A track's drive sprocket runs on a shaft whose outer end needs a bearing support on the track frame's outer plate. When the plate is taken off for a belt change, bearing and support must come away with it. Distances are in mm from the plate's inner face, inboard, on the shaft's axis.
- Plate: 4 thick, bored 28, with three M4 threads evenly spaced at radius 21.
- Bearing: 12 × 28 × 8, sealed, from 5 to 13. The shaft ends at 5, and is a sliding fit in the bearing.
- Sprocket: its face is at 8, with a recess 36 across that reaches to 16. It turns. A circlip on the shaft stands at 15.
- Radial load: 150 N at worst, from the robot's weight and the belt's peak pull.
- Sand and water reach it.
- 200 a year.

Everything is round about one axis, so it is turned from 6061-T6 bar, and only the three screw holes are drilled in a jig.

A spigot of 27.96 mm centres it in the plate's bore. At 3.5 mm long it stays inside the 4 mm plate. The bearing is pressed into a seat of 27.99 mm, open on the sprocket's side. The 23 mm bore behind the seat leaves a 2.5 mm lip that backs the outer ring. When the plate is drawn off, the shaft drags the bearing away from this lip, toward the open side, and only the press fit holds it there. That is enough because the shaft merely slides in the inner ring, so bearing, housing and plate come away together.

The barrel is 34 mm across. That gives a 3 mm wall round the bearing and 1 mm of clearance in the turning recess. It also just clears M4 button heads at radius 21. The flange is 50 mm across and 4 mm thick, so the heads stay 1.8 mm off the sprocket's face. The 150 N load is small for these walls.

CAD program (CadQuery, mm):

```python
"""Wheel housing."""

import cadquery as cq

WHEEL_BEARING = (12, 28, 8)
WHEEL_FLANGE = 50
WHEEL_BOLT_R = 21
FLANGE_T, SPIGOT_L, BEARING_AT = 4, 3.5, 5  # bearing housings, from the plate's face
SLIP = 0.04
PRESS = 0.01
CLEAR = {2: 2.4, 2.5: 2.9, 3: 3.4, 4: 4.5, 5: 5.5, 6: 6.6}

mouth = WHEEL_BEARING[1] - 5
flange = WHEEL_FLANGE
bolt_r = WHEEL_BOLT_R

_, outer, width = WHEEL_BEARING
height = BEARING_AT + width

spigot = cq.Workplane("XY").circle((outer - SLIP) / 2).extrude(-SPIGOT_L).faces("<Z").edges().chamfer(0.5)
plate = cq.Workplane("XY").circle(flange / 2).extrude(FLANGE_T).edges("%CIRCLE").chamfer(0.5)
boss = cq.Workplane("XY").circle(bolt_r - 4).extrude(height).faces(">Z").edges().chamfer(0.5)
body = plate.union(spigot).union(boss)

# bearing seat and mouth
body = (
    body.copyWorkplane(cq.Workplane("XY", origin=(0, 0, height)))
    .pushPoints([(0, 0)])
    .cboreHole(mouth, outer - PRESS, width)
)
body = body.edges("%CIRCLE").filter(lambda e: abs(e.radius() - mouth / 2) < 1e-3).chamfer(0.4)
body = body.faces(">Z").edges(cq.selectors.RadiusNthSelector(0)).chamfer(0.4)

# bolt holes
bolts = (
    cq.Workplane("XY")
    .polarArray(bolt_r, 0, 360, 3)
    .circle(CLEAR[4] / 2)
    .extrude(FLANGE_T)
)

result = body.cut(bolts)
```
